Each pole of a three-pole fuse switch needs a conductor that takes 160 A from the lower fuse contact to the outgoing cable, which makes 90,000 a year. Measured down from the fuse's middle, the contact's foot is 18 mm long, centred at 40.25 mm and has two 3.2 mm holes 9 mm apart; the plastic base has a 4.5 mm screw hole at 54 mm, reached from behind; and a steel cable clamp, 16 mm long with a mouth 13.6 mm wide, is centred at 69 mm. Foot and cable both bear on the conductor's front face, the clamp's frame passes behind it, and the M8 clamp screw at 10 Nm squeezes cable and conductor together with about 9 kN, in air of up to 55 °C.

Contact and cable meet the same face, so a straight piece of copper does the job without a bend. It is pierced and sheared from 13 × 4 mm bar and tinned, which keeps the cable's contact face from oxidising.

The 13 mm width leaves 0.3 mm on each side in the clamp's mouth. With 4 mm of thickness the section is 52 mm², or 160 / 52 = 3.1 A/mm². At the fixing hole it falls to (13 - 4) × 4 = 36 mm² and 4.4 A/mm², but only for a few millimetres, with thick copper on both sides to take the heat.

That hole has an M4 thread, one diameter long in the 4 mm copper, so the screw from behind needs no nut. It sits between the contact's foot, which ends at 49.25 mm, and the clamp, which begins at 61 mm.

The tail runs 1 mm past the clamp, so the frame supports it over the full 16 mm and the 9 kN squeezes it without bending it.

The model, in build123d:

```python
"""Terminal strap."""

from build123d import *

DRAFT = 0.6
JAW_GAP = 57.5
JAW_REACH = 2.5
LYRE_WIDE = 18
JAW_START = JAW_GAP / 2
LYRE_START = JAW_START + JAW_REACH
LYRE_Z = LYRE_START + LYRE_WIDE / 2
STRAP_Y = 41
STRAP_THICK = 4
TAIL_WIDE = 13
STRAP_BACK = STRAP_Y + STRAP_THICK
FIX_Z = 54
TAIL_START = LYRE_START - 1
TAIL_END = 78
RIVET_HOLE = 3.2
RIVETS = (-4.5, 4.5)
SCREW_D = 4
CUT = Mode.SUBTRACT
PLANES = {"x": Plane.YZ, "y": Plane.XZ, "z": Plane.XY}


def about(half, middle=0):
    return middle - half, middle + half


def span(u, v, mode=Mode.ADD):
    """A rectangle between two pairs of sizes."""
    with Locations((sum(u) / 2, sum(v) / 2)):
        Rectangle(abs(u[1] - u[0]), abs(v[1] - v[0]), mode=mode)


def pull(sketch, axis, start, end, mode=Mode.ADD, draft=DRAFT):
    """Extrudes a sketch of the other two coordinates along an axis; it narrows from start to end by the draft."""
    solid = Part([Solid.extrude_taper(face, (0, 0, abs(end - start)), draft) if draft else Solid.extrude(face, (0, 0, abs(end - start)))
                  for face in sketch.sketch_local.faces()])
    way = -1 if axis == "y" else 1
    if way * (end - start) < 0:
        solid = solid.mirror(Plane.XY)
    return add(PLANES[axis].offset(way * start) * solid, mode=mode)


def block(x, y, z, axis, mode=Mode.ADD, draft=DRAFT):
    """A drafted box: along the axis it narrows from the first size of that pair to the second."""
    u, v, along = {"x": (y, z, x), "y": (x, z, y), "z": (x, y, z)}[axis]
    with BuildSketch() as foot:
        span(u, v)
    return pull(foot, axis, *along, mode, draft)


def pins(places, d, axis, start, end, mode=Mode.ADD, draft=DRAFT):
    """Round bosses or cored holes."""
    with BuildSketch() as rounds:
        with Locations(*places):
            Circle(d / 2)
    return pull(rounds, axis, start, end, mode, draft)


with BuildPart() as strap:
    block(about(TAIL_WIDE / 2), (STRAP_Y, STRAP_BACK), (-TAIL_END, -TAIL_START), "y", draft=0)
    pins([(0, z - LYRE_Z) for z in RIVETS], RIVET_HOLE, "y", STRAP_Y, STRAP_BACK, CUT, 0)
    pins([(0, -FIX_Z)], SCREW_D, "y", STRAP_Y, STRAP_BACK, CUT, 0)

result = strap.part
```
